In a small robot gripper, this piece joins two fingers to the end of the forearm. The datum is the middle of the forearm's end face; z is parallel to the finger pivots.

- Forearm: end face 22.6 mm wide and 15.6 mm high, with pilots for 2 mm screws at y = ±5.5. The screws are 10 mm long, and the pilots are 7.9 mm deep.
- Fingers: 6 mm thick, centred on z = 0, turning on 2 mm screws 11.5 mm forward at y = ±4.5. They swing up to 28° outward and 13° inward, and one has a drive tab that sticks out sideways.
- The pivots must stay parallel and close, because the fingers' roots mesh.
- A pivot carries about 20 N in a normal grip and 45 N when the drive stalls.
- The pivot screws are driven from above and mustn't clamp the fingers.
- It hangs at the end of the arm, so it should be light.
- Classroom use; 400 pieces a year.

Meshing fingers need each pivot held at both ends, so the palm is a U with a plate above and below them. The mouth is 6.3 mm high, 0.3 mm more than the fingers, and is open at the sides for the drive tab.

The plates are 4.45 mm thick. At 45 N, a 2 mm screw in both presses on them with 45 / (2 × 2 × 4.45) = 2.5 MPa, which printed PLA bears easily.

Each screw passes a 2.05 mm hole in the upper plate and forms its thread in a 1.6 mm pilot in the lower one. It is run down only until its head touches, so the fingers stay free and the thread locks it.

The palm is printed on its back face with the plates upright, so the mouth needs no support. The upper pivot holes then print oval and are drilled to size.

A 3.6 mm back takes the two fixing screws from inside the mouth. It widens to 22.6 mm to match the forearm's end.

CAD program (build123d, mm):

```python
"""Palm. The origin is the middle of the back face."""

from build123d import *

KNUCKLE_X = -11.5
RUN_PLAY = 0.3
PILOT, SCREW_HOLE, PIVOT_HOLE = 1.6, 2.3, 2.05  # for 2 mm screws; the pivot holes are drilled
WRIST_HALF = 11.3
PALM_L, PALM_HALF, PALM_H, PALM_BACK, PALM_FLANGE, PALM_ROUND = 17.8, 9, 15.2, 3.6, 1.6, 2.8
PALM_SCREW_Y = 5.5
FINGER_T = 6
MODULE = 1
TEETH = 9
KNUCKLE_Y = MODULE * TEETH / 2
MOUTH = FINGER_T + RUN_PLAY
UP = (Align.CENTER, Align.CENTER, Align.MIN)
DOWN = (Align.CENTER, Align.CENTER, Align.MAX)

with BuildPart() as palm:
    with BuildSketch(Plane.YZ):
        Rectangle(2 * PALM_HALF, PALM_H)
    extrude(amount=-PALM_L)
    fillet(palm.edges().filter_by(lambda e: e.center().X < -1), PALM_ROUND)
    for x, half, corner in ((0, WRIST_HALF, 0.8), (-PALM_FLANGE, WRIST_HALF, 0.8), (-PALM_BACK - 1, PALM_HALF - 0.2, PALM_ROUND)):
        with BuildSketch(Plane.YZ.offset(x)):
            RectangleRounded(2 * half, PALM_H - 0.4 * (corner == PALM_ROUND), corner)
    loft(ruled=True)
    with BuildSketch(Plane.XZ):
        with Locations((-PALM_BACK, 0)):
            RectangleRounded(PALM_L, MOUTH, 0.8, align=(Align.MAX, Align.CENTER))
    extrude(amount=2 * WRIST_HALF, both=True, mode=Mode.SUBTRACT)
    with BuildSketch(Plane.YZ):
        with GridLocations(2 * PALM_SCREW_Y, 0, 2, 1):
            Circle(SCREW_HOLE / 2)
    extrude(amount=-PALM_BACK, mode=Mode.SUBTRACT)
    # Finger pivots: a close hole in the upper plate, a pilot in the lower. The screws are only run down to their heads; the threads that they form lock them
    with Locations((KNUCKLE_X, 0)), GridLocations(0, 2 * KNUCKLE_Y, 1, 2):
        Cylinder(PIVOT_HOLE / 2, PALM_H, align=UP, mode=Mode.SUBTRACT)
        Cylinder(PILOT / 2, PALM_H, align=DOWN, mode=Mode.SUBTRACT)

result = palm.part
```
